Holding 11.5 litres of water with detergent, this tank stands on a shelf in a cleaning robot. In mm from the centre line (x), mid-length (y, rear positive) and floor (z), the room is x ±172, y 55 to 236 and z 245 to 500, on pads. Into it reach, on each side, a screw head to x 168 at y 96, z 380, and a flap that is pushed in to lift the robot: to x 165 at z 428, as far back as y 107. Hoses at the back stand out to y 232. A suction hose, 28 across, climbs behind it at x 0, y 216, and from z 360 leans forward over the top. A steel bar 20 wide crosses at y 90 with its underside at z 477 and holds the tank down when the robot is knocked. The shelf has a 74 hole with a rubber seal for a 60 pipe at (45, 155), where water must leave. On top it takes a push-on filler cap for a 48 neck, a refill valve and a 228 long level sender in 28 bungs, and an overflow union in a 10 hole. Make 4,000 a year.

A closed, odd-shaped tank that must never leak should have no seam. Rotational moulding gives it in one piece from a cheap mould. HDPE suits the process. Detergent does not dissolve it but can crack it under lasting stress, as round the bungs, so the grade must be one that resists stress cracking. The process asks for an even wall, here 4 mm, outer edges rounded to about 10, and 0.8° of draft from a parting at mid height.

The body is 323 wide and 170 deep, from z 245 to z 482. At 329 wide, an open flap would pass its side by little more than 1, but moulding can vary the half width by about 1%, or 1.6, and a jammed flap is no safe grip. So both sides stand 3 further in, which leaves the flap 4.4, or 2.8 at worst. Fuller rear corners win back the water that this costs. A gully 42 wide down the back clears the hose's straight part by 7 on each side and 4 in front. With parallel walls and sharp edges, the shrinking tank would grip the mould there. So the gully opens by 1.5° from the parting, to 48 wide at top and bottom. Its long edges are rounded to 10, its square rims at top and bottom are bevelled by 6, and the rims of sump and neck are rounded to 3. A groove across the top, 5 deep, takes the bar and limits sliding fore and aft.

A sump 60 across drops 7 below the floor. It locates the tank in the shelf's seal and collects the last water at a 10 hole. Its openings are cut in a jig.

It holds 10.4 litres, 1.1 short. Clearance, draft, the gully and height for the fittings take the rest. Nothing within the room mends this. The robot's curved cover holds in the rear corners, and a wall of 3 would win only 0.3. At 0.047 litre for each mm of height, the body would have to be 24 taller, and its top would stand at z 506, which is 6 above the room before any fitting is on. The lead engineer must choose before the mould is made: a robot 24 taller above the tank, with the bar and the hose's bend raised as much and the level sender as much longer, or a tenth less water in each filling.

The part in CadQuery (millimetres):

```python
"""Clean tank.  It breathes and overflows by a hose to the floor."""

import math
import cadquery as cq

TANK_Z = 245
SUMP_D = 60
CLEAN_PLAN = [(0, 58), (161.5, 58, 20), (161.5, 184, 50), (104, 228, 60), (0, 228)]  # the sides clear the open flaps
CLEAN_TOP = 482
CLEAN_WALL = 4
FILLER_AT = (-80, 145)
BAR_Y = 90
CLEAN_OUTLET, CLEAN_INLET, OVERFLOW_AT, SENDER_AT = (45, 155), (70, 180), (-62, 190), (120, 135)
UNION_D = 10
BUNG_D = 28


def rod(at, way, d, length, draft=0):
    """A cylinder from at; with draft it narrows along its way."""
    narrow = length * math.tan(math.radians(draft))
    return cq.Solid.makeCone(d / 2, d / 2 - narrow, length, cq.Vector(*at), cq.Vector(*way))


def outline(points):
    """A closed outline; a third number rounds that corner."""
    face = cq.Face.makeFromWires(cq.Wire.makePolygon([cq.Vector(p[0], p[1], 0) for p in points], close=True))
    for x, y, *radius in points:
        if radius and radius[0]:
            corner = min(face.Vertices(), key=lambda v: (v.Center() - cq.Vector(x, y, 0)).Length)
            face = face.fillet2D(radius[0], [corner])
    return face


def both(half):
    """The whole of an outline whose left half is given."""
    return [*half, *[(-x, *rest) for x, *rest in half[::-1] if x]]


def drill(places, d, start, end):
    """Upright holes at places in x and y."""
    return cq.Workplane("XY", origin=(0, 0, start)).pushPoints(places).circle(d / 2).extrude(end - start)


CLEAN_PARTING = (TANK_Z + CLEAN_TOP) / 2


def gully(grow):
    """The way of the suction hose, down the back of the clean tank. It opens by 1.5 degrees up and down from the parting."""
    back, r, rim, lean = 198 - grow, 60 - grow, 6 + 0.41 * grow, 0.7
    bend = [(back - r + r * math.cos(a), 383 + r * math.sin(a), 0) for a in (0, lean / 2, lean)]
    y0, z0, _ = bend[-1]
    top = [(y0 - (z - z0) * math.tan(lean), z, bevel) for z, bevel in ((CLEAN_TOP - rim, 0), (CLEAN_TOP - rim + 12, 12))]
    sections = []
    for y, z, bevel in [(back - 12, TANK_Z + rim - 12, 12), (back, TANK_Z + rim, 0), (back, CLEAN_PARTING, 0), *bend, *top]:
        draft = abs(z - CLEAN_PARTING) * math.tan(math.radians(1.5))
        x, mouth = 21 + grow + draft + bevel, 225 - 0.7 * (grow + draft + bevel)  # the walls curve out at the mouth
        plan = outline(both([(x, y - draft, 8 + grow), (x, mouth, 10 - grow), (x + 40, mouth + 14.5), (x + 40, 270)]))
        sections.append(plan.moved(cq.Location(cq.Vector(0, 0, z))).outerWire())
    return cq.Solid.makeLoft(sections, True)


def clean_form(inset):
    plan = outline(both(CLEAN_PLAN[1:-1]))
    if inset:
        plan = cq.Face.makeFromWires(plan.outerWire().offset2D(-inset)[0])
    plan = plan.moved(cq.Location(cq.Vector(0, 0, CLEAN_PARTING)))
    half = CLEAN_TOP - CLEAN_PARTING - inset
    groove = outline(both([(13 + 0.41 * inset, CLEAN_TOP - 5 - inset, 2 + inset), (28 + 0.41 * inset, CLEAN_TOP + 10 - inset)]))
    groove = groove.moved(cq.Plane.named("YZ", (-200, BAR_Y, 0)).location)
    tank = (
        cq.Workplane(obj=cq.Solid.extrudeLinear(plan, cq.Vector(0, 0, half), 0.8))
        .mirror("XY", (0, 0, CLEAN_PARTING), union=True)
        .faces("<Z or >Z")
        .edges()
        .fillet(10 - inset)
        .cut(cq.Workplane(obj=gully(inset)))
        .cut(cq.Workplane(obj=cq.Solid.extrudeLinear(groove, cq.Vector(400, 0, 0))))
        # the sump locates it in the shelf
        .union(cq.Workplane(obj=rod((*CLEAN_OUTLET, TANK_Z + 5), (0, 0, -1), SUMP_D - 2 * inset, 12 - inset, 1)))
        .union(cq.Workplane(obj=rod((*FILLER_AT, CLEAN_TOP - 8), (0, 0, 1), 48 - 2 * inset, 24 - inset, 1)))
    )
    roots = cq.selectors.NearestToPointSelector((*CLEAN_OUTLET, TANK_Z + inset)) + cq.selectors.NearestToPointSelector(
        (*FILLER_AT, CLEAN_TOP - inset)
    )
    return tank.edges(roots).fillet(1 + inset)


result = (
    clean_form(0)
    .faces("<Z or >Z")
    .edges()
    .fillet(3)  # the rims of sump and neck
    .cut(clean_form(CLEAN_WALL))
    .cut(drill([FILLER_AT], 36, CLEAN_TOP, CLEAN_TOP + 20))
    .cut(drill([CLEAN_INLET, SENDER_AT], BUNG_D, CLEAN_TOP - 10, CLEAN_TOP + 1))
    .cut(drill([OVERFLOW_AT], UNION_D, CLEAN_TOP - 10, CLEAN_TOP + 1))
    .cut(drill([CLEAN_OUTLET], UNION_D, TANK_Z - 10, TANK_Z))
)
```
